- Double-ended air piston that turns a pinion. It must fit either of two bores, either end first.
- Datum: middle of the piston on its axis, x lengthwise; mm.
- Bore: 16. The pinion's axis is 12.5 to one side; 12 teeth, module 1, 20 degrees, shift 0.45.
- Travel ±9.95 about the pinion. At full travel one end face rests on a stop 32.95 from the pinion's axis.
- Lip seals 16×12×2.2, one near each end; they may not come within 9.5 of the pinion's axis.
- Two guide rings, 14 inside and 1.8 wide.
- Two 3×3 magnets work switches on the side away from the pinion.
- A 6.4 pad meets the end face 2.3 off the axis, toward the pinion, and gives up to 0.23 at a hard stop.
- Thrust 141 N; at a hard stop 710 N on the teeth and 850 N on the pad.
- Air may carry moisture.
- 3,000 a year.

Moist air and loaded teeth point to stainless 420, which resists rust and can be hardened. The piston is turned with all its grooves in one chucking, then milled, and the teeth are cut and induction hardened.

The stop and the travel give the length: 2 × (32.95 − 9.95) = 46 mm. Seal grooves at ±21.05 put the seals' inner edge 9.85 mm from the pinion's axis at the end of travel, and leave a 0.7 mm land at each end. At a hard stop the pad gives up to 0.23 mm more, and the edge comes to 9.62 mm, which leaves 0.12 mm to spare for tooth play and turning tolerance. Grooves at ±20.75 would leave 1 mm lands, but bring the edge to 9.32 mm at a hard stop, 0.18 mm inside the limit. The body is 15.6 mm, so steel stays 0.2 mm off the bore when centred and the guide rings carry it.

Nine tooth gaps are centred on the length, which lets either end go first. A 2.5 mm hole in each end, opposite the teeth and clear of the pad, takes a pin that holds the roll at assembly.

The magnets sit in shallow seats on an open flat, 15 mm long, because this steel would short their field if it surrounded them.

The part in FreeCAD (millimetres):

```python
"""Rack piston."""

from math import pi, radians, tan
import FreeCAD as App
import Part
from FreeCAD import Vector

POINT = 140  # angle of the drills' points
LEAD = 0.3  # chamfer at the piston's ends and the pin holes
BORE_Y = 12.5
MODULE, TEETH, PRESSURE_ANGLE, SHIFT, BACKLASH = 1, 12, 20, 0.45, 0.03  # an even count meshes alike with both racks
PITCH_R = MODULE * TEETH / 2
TOOTH_PITCH = pi * MODULE
RACK_D, RACK_L, RACK_FLAT_L, RACK_GAPS = 15.6, 46, 34, 9
RACK_LINE = BORE_Y - PITCH_R - SHIFT * MODULE  # from the piston's axis to the reference line of its teeth
KEY_HOLE_D, KEY_HOLE_Y, KEY_HOLE_DEPTH = 2.5, 3.5, 3  # in each end, opposite the teeth and clear of the bumper: a pin in it sets the rack's roll
WEAR_X, WEAR_GROOVE_W, WEAR_GROOVE_D = 17.6, 2, 14
SEAL_X, SEAL_GROOVE_W, SEAL_GROOVE_D = 21.05, 2.5, 12  # far enough out for the pad's give at a hard stop
MAGNET_X = 2.5
MAGNET_SEAT_D = 3.1
MAGNET_FLOOR = 4.3
BACK_FLAT_L, BACK_FLAT_Y = 15, 5  # keeps the steel from shorting the magnets
SIDES = (-1, 1)


def point_length(d, angle=POINT):
    return d / 2 / tan(radians(angle / 2))


def drilled_hole(d, depth, mouth, origin, inward):
    """What the tools take out of a hole that goes inward from its origin: a chamfer, the bore, a drill's point."""
    chamfer = Part.makeCone(d / 2 + mouth, d / 2, mouth, origin, inward)
    bore = Part.makeCylinder(d / 2, depth - mouth, origin + inward * mouth, inward)
    point = Part.makeCone(d / 2, 0, point_length(d), origin + inward * depth, inward)
    return chamfer.multiFuse([bore, point]).removeSplitter()


r, slope = RACK_D / 2, tan(radians(PRESSURE_ANGLE))
root, half_gap = RACK_LINE - 1.25 * MODULE, (TOOTH_PITCH / 2 + BACKLASH) / 2
flank = [(half_gap + (y - RACK_LINE) * slope, y) for y in (root, RACK_LINE + 1.25 * MODULE)]

rack = Part.makeCylinder(r, RACK_L, Vector(-RACK_L / 2, 0, 0), Vector(1, 0, 0))
rack = rack.makeChamfer(LEAD, [e for e in rack.Edges if isinstance(e.Curve, Part.Circle)])

# grooves for the wear rings and the seals
for x, width, d in ((WEAR_X, WEAR_GROOVE_W, WEAR_GROOVE_D), (SEAL_X, SEAL_GROOVE_W, SEAL_GROOVE_D)):
    for side in SIDES:
        start = Vector(side * x - width / 2, 0, 0)
        ring = Part.makeCylinder(d / 2 + r, width, start, Vector(1, 0, 0))
        core = Part.makeCylinder(d / 2, width + 2, start - Vector(1, 0, 0), Vector(1, 0, 0))
        rack = rack.cut(ring.cut(core))

# both flats and the teeth
rack = rack.cut(Part.makeBox(BACK_FLAT_L, r, 2 * r, Vector(-BACK_FLAT_L / 2, -BACK_FLAT_Y - r, -r)))
rack = rack.cut(Part.makeBox(RACK_FLAT_L, r, 2 * r, Vector(-RACK_FLAT_L / 2, RACK_LINE + MODULE, -r)))
outline = [Vector(x, y, -r) for x, y in flank + [(-x, y) for x, y in reversed(flank)]]
gap = Part.Face(Part.makePolygon(outline + outline[:1])).extrude(Vector(0, 0, 2 * r))
for i in range(RACK_GAPS):
    rack = rack.cut(gap.translated(Vector((i - (RACK_GAPS - 1) / 2) * TOOTH_PITCH, 0, 0)))

for side in SIDES:
    seat = Vector(side * MAGNET_X, -MAGNET_FLOOR, 0)
    rack = rack.cut(Part.makeCylinder(MAGNET_SEAT_D / 2, r, seat, Vector(0, -1, 0)))
for side in SIDES:
    origin = Vector(side * RACK_L / 2, -KEY_HOLE_Y, 0)
    rack = rack.cut(drilled_hole(KEY_HOLE_D, KEY_HOLE_DEPTH, LEAD, origin, Vector(-side, 0, 0)))

result = rack.removeSplitter()
Part.show(result)
```
